Under the screw cap of a drone's 10 litre spray tank, this part keeps the liquid in when the machine pitches. The tank's neck is 98 mm outside with an 86 mm mouth, and its moulded rim is uneven by a few tenths of a millimetre. The cap is 98.8 mm inside, and its roof stops about 2 mm above the rim when it is turned home by a gloved hand. The cap comes off at every refill, and the part must stay in it. The liquid is water with crop chemicals, at no pressure to speak of. Yearly need: 1,000.

Hand force has to seal a rim about 300 mm round that isn't flat. Solid rubber would be too stiff for that. Closed-cell foam gives way easily, fills the dips and takes up no liquid.

I make it 3 mm thick for the 2 mm gap. It is squeezed by a third, which leaves plenty over for an uneven rim.

The inside is 86 mm, level with the mouth, so the foam covers the full 6 mm width of the rim. It can't hinder filling, as it comes off with the cap. The outside is 99.8 mm, 1 mm more than the cap's bore: the ring wedges itself in the cap and stays there without glue when the cap is lifted off. As a flat ring it is die-cut from sheet, and a worn one is pushed out and replaced by hand.

The part in CadQuery (millimetres):

```python
"""Filler gasket."""

import cadquery as cq

FILLER_D = 98
FILLER_BORE = 86
LINER_T = 3

d = FILLER_D + 1.8
bore = FILLER_BORE
thick = LINER_T

ring = cq.Workplane("XY").circle(d / 2).circle(bore / 2).extrude(thick)

result = ring
```
